- Closes the lower end of a drone's downward fin and is the foot on which the tail stands.
- Datum: the fuselage's parting plane, measured down. The fin's skins end at 250 mm; the ground is at about 263.
- Fin section at 250 mm: symmetrical, 38 mm long, about 5.1 mm thick. The leading edge sweeps aft by 0.456 mm per mm down; the trailing edge is almost upright.
- A metal spar sticks out of the skins to 260.5 mm. There it is 3.1 mm across the fin and 4 mm along it. At the skins' end it is centred 13 mm behind the leading edge, and it leans aft by 0.205 mm per mm down.
- Load: 27 N upward at 3 g, to be passed to the spar and not to the thin skins.
- Stones, wet ground, wear. One per aircraft, 200 a year.

The foot's job is to bring the ground's push straight into the spar. It is a cap about 12.5 mm tall that continues the fin's outline, with a pocket for the spar's end. The spar bears on a floor about 2 mm thick: 27 N on 3.1 x 4 mm is 2.2 MPa, which ASA takes easily.

A gap of 0.15 mm above the cap leaves room for adhesive, and lets the spar bottom in its pocket before the cap meets the skins. The pocket has 0.1 mm all round for adhesive and leans with the spar, so the cap slides on along it.

The weak spot is beside the spar. The fin is so thin there that only 0.6 to 0.9 mm of wall is left on each side, so a sideways knock may split it. I accept this, because the spar carries on inside and the cap is a cheap print to replace. Four outlines and a half-dense filling make the rest wear slowly.

The model, in CadQuery:

```python
"""Fin shoe, drawn lying: x runs down from the fuselage's parting plane, y aft from the nose, z to the left."""

import math
import cadquery as cq

SEAM = 0.154  # bond line between two skins
BOND = 0.16  # bond line between a skin and what lies inside it


class Panel:
    def __init__(self, lead, sweep, trail, trail_sweep, camber, thick, skin):
        self.lead, self.sweep = lead, sweep
        self.trail, self.trail_sweep = trail, trail_sweep
        self.camber, self.thick, self.skin = camber, thick, skin


FIN = Panel(961, 0.456, 1115, -0.008, 0, 0.09, 0.8)
EDGE_TRIM = 0.5
FIN_TIP = 250
FIN_END = 262.7
FIN_RIB_X = 42
FIN_SPAR, FIN_SPAR_SPAN, FIN_SPAR_T = ((30, 1043), (250, 1088)), (-8, 260.5), 4  # two points on its line, its two ends; it stands across the fin


def curve(points):
    return cq.Edge.makeSpline([cq.Vector(*p) for p in points], parameters=list(range(len(points))))


def ring(*sides):
    """A closed wire through runs of points; gaps between the runs are bridged straight."""
    edges = []
    for run, after in zip(sides, sides[1:] + sides[:1]):
        edges.append(curve(run))
        if math.dist(run[-1], after[0]) > 1e-6:
            edges.append(cq.Edge.makeLine(cq.Vector(*run[-1]), cq.Vector(*after[0])))
    return cq.Wire.assembleEdges(edges)


def crossing(inside, near, far):
    """Where inside() stops being true between near and far."""
    for _ in range(22):
        mid = (near + far) / 2
        near, far = (mid, far) if inside(mid) else (near, mid)
    return near


def lead_y(panel, x):
    return panel.lead + panel.sweep * x


def trail_y(panel, x):
    return panel.trail + panel.trail_sweep * x


def foil_point(panel, x, side, inset, u):
    """A NACA four-digit section is the inside of the skin; u runs from 0 at the nose to 1 at the trailing edge."""
    nose = lead_y(panel, x) + panel.skin
    chord = trail_y(panel, x) - nose

    def inner(u):
        s = u * u
        camber = (0.8 * s - s * s) / 0.16 if s < 0.4 else (0.2 + 0.8 * s - s * s) / 0.36
        half = 0.2969 * u - 0.126 * s - 0.3516 * s ** 2 + 0.2843 * s ** 3 - 0.1036 * s ** 4
        return cq.Vector(x, nose + s * chord, chord * (panel.camber * camber + side * 5 * panel.thick * half) + side * SEAM / 2)

    way = (inner(u + 1e-4) - inner(u - 1e-4)).normalized()
    return (inner(u) + cq.Vector(0, -way.z, way.y) * (side * (panel.skin - inset))).toTuple()


def foil(panel, x, side, inset=0, end=1.0):
    return [foil_point(panel, x, side, inset, end * k / 24) for k in range(25)]


def foil_u(panel, x, y, side, inset):
    return crossing(lambda u: foil_point(panel, x, side, inset, u)[1] < y, 0, 1)


def foil_z(panel, x, y, side, inset=0):
    return foil_point(panel, x, side, inset, foil_u(panel, x, y, side, inset))[2]


def foil_sides(panel, x, inset, to):
    """The upper side from the nose back to y = to, and the lower side forward again."""
    upper, lower = (foil(panel, x, side, inset, foil_u(panel, x, to, side, inset)) for side in (1, -1))
    nose = (x, upper[0][1], 0)
    return [nose, *upper[1:]], [*lower[:0:-1], nose]


def fin_spar_y(x):
    (x0, y0), (x1, y1) = FIN_SPAR
    return y0 + (y1 - y0) * (x - x0) / (x1 - x0)


def fin_spar_half(x):
    """Half the spar's width: it fills the fin from skin to skin below the rib."""
    x = min(max(x, FIN_RIB_X), FIN_TIP)
    return min(foil_z(FIN, x, fin_spar_y(x) + e * FIN_SPAR_T / 2, 1, FIN.skin + BOND) for e in (1, -1))


def fin_spar_frame():
    """In the fin: x runs down the spar from its top, y across the aircraft."""
    return strip_frame(*((x, fin_spar_y(x)) for x in FIN_SPAR_SPAN))


def strip_frame(a, b):
    """For a strip that stands on the line a to b of a panel's plan: x along it, y up."""
    way = cq.Vector(b[0] - a[0], b[1] - a[1], 0).normalized()
    return cq.Plane(origin=(*a, 0), xDir=way, normal=cq.Vector(way.y, -way.x, 0))


end = FIN_SPAR_SPAN[1]
spar_slot = cq.Workplane(fin_spar_frame()).box(
    math.dist(*((x, fin_spar_y(x)) for x in FIN_SPAR_SPAN)) + 0.1,
    2 * fin_spar_half(end) + 0.2,
    FIN_SPAR_T + 0.2,
    centered=(False, True, True),
)
sections = [ring(*foil_sides(FIN, x, 0, trail_y(FIN, x) - EDGE_TRIM)) for x in (FIN_TIP + 0.15, FIN_END)]
shoe = cq.Workplane(obj=cq.Solid.makeLoft(sections, True)).cut(spar_slot)

result = shoe
```
